Forty times a year we need the gripping skin for a robot's fingertip. It wears out, so a user must be able to pull it off and push on a new one by hand.

It goes over a rigid core. From the core's foot (z 0): a flange 27 mm across and 0.8 thick, then a cylinder of 21 mm up to z 12, closed by a half sphere of R10.5. A groove 0.6 mm deep runs round the cylinder from z 1.9 to 4.5. Six grooves 2 mm wide and 1.2 deep run lengthwise from z 3.1 up into the dome, evenly spaced. Three screw holes of 4.4 mm, evenly spaced on a circle of 14 mm and each midway between two grooves, open through the dome.

The skin presses on objects with up to 29 N from the side, and drags and twists over them. It must not creep round or off the core. The finger below is 27 mm across, and the skin should continue it without a step. Dry indoor use.

The skin has to grip, yield and stretch over its core, so it is silicone, pressed in a mould between a cavity and a core.

Outside, it continues the finger's 27 mm as a cylinder and ends in a half sphere of R13.5, 25.5 mm above the core's foot. Over the 21 mm core that gives a 3 mm wall, so the skin is about equally soft over most of its face. It is thicker at the bead (3.6 mm) and at the ribs (4.2 mm), and yields most over the core's three screw holes, where nothing backs it. Its rim rests on the core's flange.

Inside, a bead fills the ring groove and keeps the cap from coming off in use. The bead's bore is 19.8 mm, so it stretches by 1.2 / 19.8 = 6 % to pass the core. A hand can do that, and the cap strips off its mould core in the same way. Six ribs fill the lengthwise grooves and take the twist, which friction alone would not hold reliably.

The model, in build123d:

```python
"""Tip cap."""

from build123d import *

TIP_D = 27
CORE_FLANGE = 0.8
CORE_D = 21
DOME_Z = 12  # height of the dome's centre above the core's foot
BEAD_Z, BEAD_H, BEAD = 2.5, 2, 0.6  # holds the cap on its core
CAP_RIBS, CAP_RIB_W, CAP_RIB_H = 6, 2, 1.2  # keep the cap from turning


def round_of(diameter, count, start=0, step=None):
    return [Rot(0, 0, start + k * (step or 360 / count)) * Pos(diameter / 2, 0) for k in range(count)]


def dome(radius, foot):
    with BuildSketch(Plane.XZ) as half:
        with BuildLine():
            Polyline((0, DOME_Z + radius), (0, foot), (radius, foot), (radius, DOME_Z))
            RadiusArc((radius, DOME_Z), (0, DOME_Z + radius), -radius)
        make_face()
    return half.sketch


def core_skin():
    """The core's outside, with the grooves that the cap's bead and ribs sit in."""
    with BuildPart() as skin:
        revolve(dome(CORE_D / 2, 0), Axis.Z)
        with BuildSketch(Plane.XZ):
            Polygon((CORE_D / 2, BEAD_Z - BEAD), (CORE_D / 2, BEAD_Z + BEAD_H), (CORE_D / 2 - BEAD, BEAD_Z + BEAD_H - BEAD / 2), (CORE_D / 2 - BEAD, BEAD_Z), align=None)
        revolve(axis=Axis.Z, mode=Mode.SUBTRACT)
        with BuildSketch(Plane.XY.offset(BEAD_Z + BEAD)):
            with Locations(*round_of(CORE_D, CAP_RIBS, 180 / CAP_RIBS)):
                RectangleRounded(2 * CAP_RIB_H, CAP_RIB_W, 0.5)
        extrude(amount=TIP_D, mode=Mode.SUBTRACT)
    return skin.part


with BuildPart() as cap:
    revolve(dome(TIP_D / 2, CORE_FLANGE), Axis.Z)
    add(core_skin(), mode=Mode.SUBTRACT)

result = cap.part
```
